Inside a toy's head, a small speaker lies in a ring behind sound slots. Something has to keep it there when the toy is dropped.

Heights are from the speaker's seat, positions from its axis:
- The speaker weighs 6 g and is 27 mm across. Its magnet is 14 mm across, with a flat back at 5 mm.
- Two posts stand 16.6 mm to either side of the axis. They are 4.2 mm across, end at 5 mm and have holes for 2 x 6 mm thread-forming screws, 5.2 mm deep.
- The speaker's leads come off 11 mm below the axis, square to the line of the posts, and must stay free.
- Count on 12 N from the speaker in a fall.
- 200,000 a year, at the lowest cost.

Posts and magnet end at the same height, so a straight bar across them does the job, with a low pad where it presses. It is 39.2 mm long, 6 mm wide and 1.6 mm thick, moulded in ABS in a simple two-part mould.

In the middle it widens to a 12 mm disc over the magnet's back. The disc stays 5 mm away from the leads. A flat one would only touch the magnet and not press on it: a speaker 0.2 mm thinner would lie loose and buzz. So the disc has a pad on each face, 8 mm across and 0.3 mm high, and the bar bends that far as its screws go home. Reckoned as a plain bar that is free to tilt at its screws, with 2300 MPa for the stiffness of ABS, it presses with 48 x 2300 x (6 x 1.6³ / 12) x 0.3 / 33.2³ = 1.9 N or more. On the thinner speaker 0.1 mm of bend is left, and 0.6 N: ten times the speaker's weight, which leaves room for creep.

In a fall each post takes 6 N. Where the bar meets the disc, 11.4 mm from the screw, that gives 6 x 11.4 / (6 x 1.6² / 6) = 27 MPa, which ABS stands for a moment. The bar's press isn't added to this: the speaker has to overcome it before it bends the bar further.

The holes are 2.2 mm, and the thickness leaves 4.4 mm of screw in the post, with 0.8 mm to spare under its tip. The bar is the same both ways round and either side up, so it can't be fitted wrongly.

The model, in CadQuery:

```python
"""Speaker clamp. z = 0 is the face that lies on the posts, 5 mm above the speaker's seat; x runs from post to post."""

import cadquery as cq

GAP = 0.1
SMALL = dict(d=2, length=6, head=3.8, high=1.66, pilot=1.5, boss=4.2, floor=1.6)       # thread-forming pan heads
SPEAKER = (27, 2.2, 14, 5)
SPEAKER_POSTS = 16.6
PAD = (8, 0.3)    # across, high: the bar bends so far, and presses on the magnet; it ends clear of the most stressed place, at the disc's edge


def both(half, middle=0):
    return middle - half, middle + half


disc = cq.Workplane("XY").circle(SPEAKER[2] / 2 - 1).extrude(SMALL["floor"])

# a pad on each face, so that either side may lie on the magnet
pads = (
    cq.Workplane("XY")
    .workplane(offset=-PAD[1])
    .circle(PAD[0] / 2)
    .extrude(SMALL["floor"] + 2 * PAD[1])
)

clamp = (
    cq.Workplane("XY")
    .slot2D(2 * SPEAKER_POSTS + 6, 6)
    .pushPoints([(x, 0) for x in both(SPEAKER_POSTS)])
    .circle(SMALL["d"] / 2 + GAP)
    .extrude(SMALL["floor"])
    .union(disc)
    .union(pads)
)

result = clamp
```
